Please design the seal under a robot's base. It keeps dust and splashes out of the wiring room, to IP54, and is disturbed only when a fitter opens the base.

The casting's underside has a round recess of 143 mm diameter. Its floor lies 1 mm above the flat cover plate once that is screwed down. Inside the recess is the wiring room's round opening, 133 mm across. All are concentric. The plate is 1.5 mm aluminium, held by four M3 screws on a 151 mm circle, so it can't press hard. The seal has to stay in the casting when the plate comes off. Quantity: 1,500 a year.

A thin plate on four screws needs a seal that yields easily, so this is closed-cell EPDM foam rather than solid rubber. At 1.5 mm thick it is squeezed by a third in the 1 mm gap, and the plate lands on metal before it can crush the foam.

The ring is 142.4 mm outside and 134 mm inside. That leaves 0.3 mm to the recess wall, so it drops in without buckling, and 0.5 mm to the edge of the opening, so no foam hangs into the room. The seal is 4.2 mm wide. The screws stand outside the recess, so it needs no holes.

It is die cut from sheet and glued to the casting.

The part in FreeCAD (millimetres):

```python
"""Bottom gasket."""

import FreeCAD as App
import Part
from FreeCAD import Vector

WALL = 4.5  # castings
GASKET = 1.5
COLUMN_TOP_R = 71
SUMP_SEAL_D = 143

outer = Part.makeCylinder(SUMP_SEAL_D / 2 - 0.3, GASKET)
inner = Part.makeCylinder(COLUMN_TOP_R - WALL + 0.5, GASKET)

result = outer.cut(inner)
Part.show(result)
```
